- Connects the piston of a 16 mm air cylinder to the slide plate outside.
- Datum: the shoulder that the piston is clamped on, z 0, forward positive.
- Piston: its M5 thread lies between z −4 and −12.7, tightened at 2 N m.
- An O-ring in the piston seals on the rod's stud between z −1.6 and −2.9, where the stud must be plain and smooth.
- A soft cushion, 2 mm thick with a 6.8 mm hole, sits at z 0 to 2 and must not creep forward.
- The rod slides in an 8 mm bush and a rod seal. With the drive in, the seal's wiping edge stands at z 90.7.
- A coupling nut seats at z 96, tightened at 2.5 N m; its M5 thread begins 2 mm further on. A second M5 part ends at z 110.5.
- The rod must be held against both torques.
- Loads: 201 N from the air, 950 N at the end stops.
- Moist air and dust possible. 3,000 a year.

A slim rod that slides through a seal in possibly moist air calls for stainless steel. Grade 303 turns and threads well, and the running face is ground to 7.97 mm.

Each end has an M5 stud, 12.5 mm long for the piston and 14 mm for the coupling. The piston's stud is threaded from its end to z −3.5 only; from there to the shoulder it stays plain, 5 mm in diameter, for the O-ring. The stop load gives 950 N / 14.2 mm² = 67 MPa in the thread. Tightening at 2.5 N m preloads the nut with about 2.5 / (0.2 x 0.005) = 2,500 N, so the stop load does not lift it off its shoulder. This preload is the thread's heavier load: 2,500 N / 14.2 mm² = 176 MPa, or about 230 MPa with the twist of tightening. Annealed 303 may yield at 190 MPa, so the bar must be cold drawn, with a yield strength of at least 350 MPa. Even with the whole stop load on top, the thread then sees about 290 MPa.

Behind the running face a neck, 7 mm in diameter and 2 mm long, takes the cushion with a slight stretch, and the step up to the full diameter holds it.

Two spanner flats, 6 mm apart, lie right behind the nut's seat. They run out at z 92, which is 1.3 mm ahead of the seal's edge. A shallow chamfer at the front shoulder leads the seal on. Centre holes at both ends serve turning and grinding.

CAD program (CadQuery, mm):

```python
"""Piston rod. The shoulder that meets the piston lies on z = 0."""

import math
import cadquery as cq

RAMP = math.tan(math.radians(30))  # slope of a lead-in that a seal passes
PITCH = {3: 0.5, 4: 0.7, 5: 0.8, 6: 1, 8: 1}  # ISO metric; the M8 is the fine one
STROKE = 80
BODY_L = 118
REAR_STOP = 7  # inner face of the rear cap
YOKE_GAP = 2  # to the body, retracted; it can trap a finger, so the machine guards it
YOKE_Y = BODY_L + YOKE_GAP + STROKE
NUT_L = 5  # seats on the piston rod's shoulder at 2.5 N m, which fixes the yoke's gap and keeps bending out of the stud
PISTON_L = 14
CUSHION_T = 2
CUSHION_NECK = 7
BARB_EDGE = 0.2
FRONT_STOP = REAR_STOP + PISTON_L + STROKE
ROD_D = 8
ROD_PLAY = 0.03
ROD_EDGE = 0.25
ROD_AF, ROD_FLAT = 6, 3  # spanner flats behind the nut; they run out at 45 degrees, ahead of the rod seal when the drive is in
ROD_CENTRE = 2  # 60 degree centre hole at each end
ROD_Y = FRONT_STOP - CUSHION_T
ROD_L = YOKE_Y - NUT_L - ROD_Y
NOSE_THREAD = 5
NOSE_L = 14
TAIL_THREAD = 5
TAIL_L = 12.5

rod_r = (ROD_D - ROD_PLAY) / 2
tail_edge = 0.7 * PITCH[TAIL_THREAD]
nose_edge = 0.7 * PITCH[NOSE_THREAD]
centre_depth = ROD_CENTRE * math.cos(math.radians(30))

# turned profile, from the tail to the nose
rod = (
    cq.Workplane("XZ")
    .polyline([
        (0, -TAIL_L + centre_depth),
        (ROD_CENTRE / 2, -TAIL_L),
        (TAIL_THREAD / 2 - tail_edge, -TAIL_L),
        (TAIL_THREAD / 2, -TAIL_L + tail_edge),
        (TAIL_THREAD / 2, 0),
        (CUSHION_NECK / 2, 0),
        (CUSHION_NECK / 2, CUSHION_T),
        (rod_r - BARB_EDGE, CUSHION_T),
        (rod_r, CUSHION_T + BARB_EDGE),
        (rod_r, ROD_L - ROD_EDGE / RAMP),
        (rod_r - ROD_EDGE, ROD_L),
        (NOSE_THREAD / 2, ROD_L),
        (NOSE_THREAD / 2, ROD_L + NOSE_L - nose_edge),
        (NOSE_THREAD / 2 - nose_edge, ROD_L + NOSE_L),
        (ROD_CENTRE / 2, ROD_L + NOSE_L),
        (0, ROD_L + NOSE_L - centre_depth),
    ])
    .close()
    .revolve(360, (0, 0), (0, 1))
)

# spanner flats
flat = (
    cq.Workplane("YZ")
    .polyline([
        (ROD_AF / 2, ROD_L),
        (ROD_AF / 2, ROD_L - ROD_FLAT),
        (ROD_AF, ROD_L - ROD_FLAT - ROD_AF / 2),
        (ROD_AF, ROD_L),
    ])
    .close()
    .extrude(ROD_D, both=True)
)
rod = rod.cut(flat).cut(flat.mirror("XZ"))

result = rod
```
